Front end of the inner shaft that drives a robot's tool flange. It joins a steel tube to a bevel gear in the wrist. Distances run back from the front tip.

- Bevel gear: bore 28 mm, 14 mm long, 40 mm outside, from 0 to 14 mm, fixed for good.
- Ball bearing 61906 (30 × 47 × 9 mm) from 49 to 58 mm. The shaft is held to it both ways.
- Tube: end turned to 39.5 mm across and 34 mm long, its front face at 216 mm.
- The surrounding hollow shaft has a 43 mm bore from 58 to 68 mm, 52 mm from there to 182 mm, and 60 mm behind that.
- The finished shaft goes in from the rear, through the bearing; the gear follows from the front.
- 25 N m peak, 2,960 rpm, 300 a year.

Since the shaft enters from behind, every diameter falls toward the tip: 48 mm body, 36 mm shoulder, 30 mm bearing seat, 28 mm gear seat. The shoulder stops the bearing from behind and a circlip holds it in front. The body leaves at least 2 mm to the hollow shaft all round.

The gear is pressed on with 0.05 mm of interference across the diameter. On 10.5 mm of length, between the tip's chamfer and a groove at the step, that holds about 150 N m at a friction of 0.12, against a 25 N m peak, so it needs no key. The tube goes into a 34 mm deep socket at the rear with the same interference.

The part is 250 mm long, turned from 42CrMo4 bar in two settings. Only the gear and bearing seats are ground, from 0.15 mm of stock. In a plain corner the grinding wheel leaves a fillet, and the bearing, whose own corner may be as small as 0.3 mm, couldn't be relied on to sit home. So the bearing seat has a groove against the shoulder, 2.5 mm wide and 0.3 mm deep, 29.4 mm across at its floor, which leaves 6.5 mm of seat under the bearing. A fillet at the 30 mm step could hold the bevel gear forward of its place, so the gear seat has the same groove against that step, 27.45 mm across at its floor. Between socket and shoulder the part stays solid.

The model, in FreeCAD:

```python
"""Flange nose. Front end of the inner shaft, with the seat of the bevel gear. x runs rearward along the shaft from the robot's elbow; the front tip lies at x = -1096. raw: turned, with stock for the grinder."""

import FreeCAD as App
import Part
from FreeCAD import Vector

FOREARM = 1120                          # elbow to axis 5, along axis 4
PRESS = 0.025                           # interference on a radius, of seats that hold by it alone


def half(points):
    """Half section of a piece that is turned about x: points (x, radius)."""
    corners = [Vector(x, 0, r) for x, r in points]
    return Part.Face(Part.makePolygon(corners + corners[:1]))


STOCK = 0.15                            # for the grinder, on turned seats
RELIEF_T, RELIEF = 2.5, 0.3             # run-out of the grinding wheel: width and depth
TIGHT = 0.005                           # interference on a radius, of ball bearings on shafts
INNER_BEARING = (30, 47, 9)
BEND_SHAFT_END = 45
FLANGE_SHAFT_END = 24
CIRCLIP = {17: (16.2, 1), 25: (23.9, 1.2), 30: (28.6, 1.5), 70: (67, 2.5), 80: (76.5, 2.5)}        # DIN 471: groove, thickness
CLIP_PLAY = 0.15
BODY6 = 24
PLUG_R6 = 19.75
PLUG_LONG = 34
TUBE6_TO = -880
BEND_FRONT, FLANGE_FRONT = BEND_SHAFT_END - FOREARM, FLANGE_SHAFT_END - FOREARM
INNER_BEARING_X = BEND_FRONT + 28       # front face of the ball bearing
GEAR6_R = 14
raw = False

more, front, rear = STOCK if raw else 0, FLANGE_FRONT, TUBE6_TO + PLUG_LONG
seat, groove, wide = INNER_BEARING[0] / 2 + TIGHT, CIRCLIP[30][0] / 2, CIRCLIP[30][1] + CLIP_PLAY
high = INNER_BEARING_X + INNER_BEARING[2]
profile = half([
    (front, 0),
    (front, GEAR6_R - 1),
    (front + 1, GEAR6_R + PRESS + more),
    (front + 14 - RELIEF_T, GEAR6_R + PRESS + more),
    (front + 14 - RELIEF_T, GEAR6_R + PRESS - RELIEF),
    (front + 14, GEAR6_R + PRESS - RELIEF),
    (front + 14, seat + more),
    (INNER_BEARING_X - wide, seat + more),
    (INNER_BEARING_X - wide, groove),
    (INNER_BEARING_X, groove),
    (INNER_BEARING_X, seat + more),
    (high - RELIEF_T, seat + more),
    (high - RELIEF_T, seat - RELIEF),
    (high, seat - RELIEF),
    (high, 18),
    (high + 14, 18),
    (high + 14, BODY6),
    (rear, BODY6),
    (rear, PLUG_R6 - PRESS),
    (TUBE6_TO, PLUG_R6 - PRESS),
    (TUBE6_TO, 0),
])

result = profile.revolve(Vector(0, 0, 0), Vector(1, 0, 0), 360)
Part.show(result)
```
